A servo in a small robot arm swings a push rod through this part, from 45 degrees below level to 90 above; the workshop needs 50 a year for dry classrooms. From the shaft's axis and the face of its cross horn (arms to radius 20.5, screw holes 8.5 mm to each side and on a 10 mm square, an M3 x 8 centre screw with a 3 mm head), the rod's pin is 30 mm away, and the rod runs between 20.6 and 27.6 mm out, on a brass sleeve that ends at 28 mm and is clamped by an M3 screw from the servo's side. The rod pulls 5 N in use and 45 N if the servo stalls with the arm level, more where crank and rod nearly line up, and the centre screw must go in after the part is on its horn.

The rod runs well out from the servo, so the part is a step: a 22 x 12 mm hub, then a bar 7 mm thick beyond the rod. A boss 0.6 mm proud meets the sleeve's end and leaves the rod 1 mm clear of the bar. A heat-set insert in it takes the screw.

The centre screw is 11 mm long with its head. It drops into a 12.6 mm pocket, open at the top, and a straight key reaches it through a 3.4 mm hole. In a hub 12 mm high screws on the horn's square would break out at the edge, so I use the two at the sides.

It prints in PLA with the outer face on the bed, so the rod bends the hub across its layers. Two walls of 5 x 12 mm stand beside the pocket: 45 N x 22 mm / 240 mm³ = 4 MPa. The pull also twists the hub. With the arm level it passes 24 mm from the shaft, and the walls' middles are 17 mm apart, so 45 N x 24 mm / 17 mm = 64 N bends one wall up and the other down: up to 64 N x 12.6 mm / 120 mm³ = 7 MPa more. Layer bonds carry the 11 MPa. Stalls in other poses need testing.

The part in build123d (millimetres):

```python
"""Crank. z = 0 is the hub's end, and z points away from the servo; the horn is sunk in the hub, its face at z = 1.4. The rod's pin lies toward -x."""

from build123d import *

PLAY = 0.2  # around the horn in its pocket
LEAD_IN = 0.4
M3_CLEAR, M3_HEAD_ROOM = 3.4, 6.2
INSERT_D = 4
PIVOT_INSERT_L = 5.7
SMALL_PILOT = 1.7
HORN_R = 20.5
HORN_ROOT = 8
HORN_TIP = 5.6
HORN_WEB = 15
HORN_FACE = 17.4
HORN_KEY = 1.4
HORN_ARM_HOLE = 8.5
HORN_SIDES = [(-HORN_ARM_HOLE, 0), (HORN_ARM_HOLE, 0)]
BOX_FRONT = -20
BOX_EDGE = 1
TAB_BOSS = 8
CRANK = 30
ARM_T = 10
ROD_T = 7
CRANK_H, CRANK_T, CRANK_HUB_W, CRANK_TIP = 12, 7, 22, 8
CRANK_POCKET_W, CRANK_POCKET_L, CRANK_BACK, CRANK_POCKET_FLOOR = 12, 12.6, 3.4, 2.6
LINK_GAP, END_PLAY, PIVOT_BOSS_D = 1, 0.4, 8
SLEEVE_BORE = 3.2
UPPER_Y = BOX_FRONT - HORN_FACE + HORN_KEY
FORE_Y = UPPER_Y - ARM_T - LINK_GAP
ROD_Y = FORE_Y - ARM_T - LINK_GAP
CRANK_STEP = UPPER_Y - ROD_Y + ROD_T + LINK_GAP
CUT = Mode.SUBTRACT
UP = (0, 0, 1)
DOWN = (0, 0, -1)
STANDING = (Align.CENTER, Align.CENTER, Align.MIN)


def block(x0, x1, y0, y1, z0, z1, mode=Mode.ADD):
    with Locations((min(x0, x1), min(y0, y1), min(z0, z1))):
        Box(abs(x1 - x0), abs(y1 - y0), abs(z1 - z0), align=Align.MIN, mode=mode)


def blocks(points, length, width, z0, z1, mode=Mode.ADD):
    with Locations(*[(x, y, min(z0, z1)) for x, y in points]):
        Box(length, width, abs(z1 - z0), align=STANDING, mode=mode)


def bosses(points, d, z0, z1, mode=Mode.ADD):
    with Locations(*[(x, y, min(z0, z1)) for x, y in points]):
        Cylinder(d / 2, abs(z1 - z0), align=STANDING, mode=mode)


def holes(points, d, z0, z1, lead_in=0):
    """Holes along z from their mouth at z0 to z1."""
    bosses(points, d, z0, z1, CUT)
    if lead_in:
        with Locations(*[Plane((x, y, z0), z_dir=UP if z1 > z0 else DOWN).location for x, y in points]):
            Cone(d / 2 + lead_in, d / 2, lead_in, align=STANDING, mode=CUT)


def raised(sketch, z0, z1, mode=Mode.ADD):
    extrude(sketch.moved(Location((0, 0, z0))), amount=z1 - z0, dir=UP, mode=mode)


def horn_outline(play=0, turn=0):
    """The cross horn, or with play the pocket that it is keyed in."""
    with BuildSketch() as cross:
        RectangleRounded(HORN_WEB + 2 * play, HORN_WEB + 2 * play, 2, rotation=turn)
        tip, neck, root = HORN_R - HORN_TIP / 2, HORN_TIP / 2 + play, HORN_ROOT / 2 + play
        with PolarLocations(0, 4, start_angle=turn):
            Polygon((0, -root), (tip, -neck), (tip, neck), (0, root), align=None)
        with PolarLocations(tip, 4, start_angle=turn):
            Circle(neck)
    return cross.sketch


def pivot_boss(point, z, face):
    """The spacing boss, with the insert that a sleeve is clamped against."""
    top = z - LINK_GAP + END_PLAY
    bosses([point], PIVOT_BOSS_D, top, z)
    holes([point], INSERT_D, top, top + PIVOT_INSERT_L + 0.5)
    holes([point], SLEEVE_BORE, top, face)


face = CRANK_STEP + CRANK_T
with BuildPart() as crank:
    block(-CRANK - CRANK_TIP, CRANK_HUB_W / 2, -CRANK_H / 2, CRANK_H / 2, CRANK_STEP, face)
    blocks([(0, 0)], CRANK_HUB_W, CRANK_H, 0, CRANK_STEP)
    fillet(crank.edges().filter_by(Axis.Y).filter_by(lambda e: (e.center() - Vector(-CRANK_HUB_W / 2, 0, CRANK_STEP)).length < 1), BOX_EDGE)
    chamfer(crank.faces().sort_by(Axis.Z)[-1].edges(), LEAD_IN)
    raised(horn_outline(PLAY), 0, HORN_KEY, CUT)
    holes(HORN_SIDES, SMALL_PILOT, 0, TAB_BOSS + 1)
    # The centre screw is dropped in through the pocket
    block(-CRANK_POCKET_W / 2, CRANK_POCKET_W / 2, CRANK_POCKET_FLOOR - CRANK_H / 2, CRANK_H / 2, CRANK_BACK, CRANK_BACK + CRANK_POCKET_L, CUT)
    block(-CRANK_POCKET_W / 2, CRANK_POCKET_W / 2, CRANK_POCKET_FLOOR - CRANK_H / 2, M3_HEAD_ROOM / 2, 0, CRANK_BACK, CUT)
    holes([(0, 0)], M3_CLEAR, 0, face)  # key hole, so that a straight driver reaches the centre screw
    pivot_boss((-CRANK, 0), CRANK_STEP, face)

result = crank.part
```
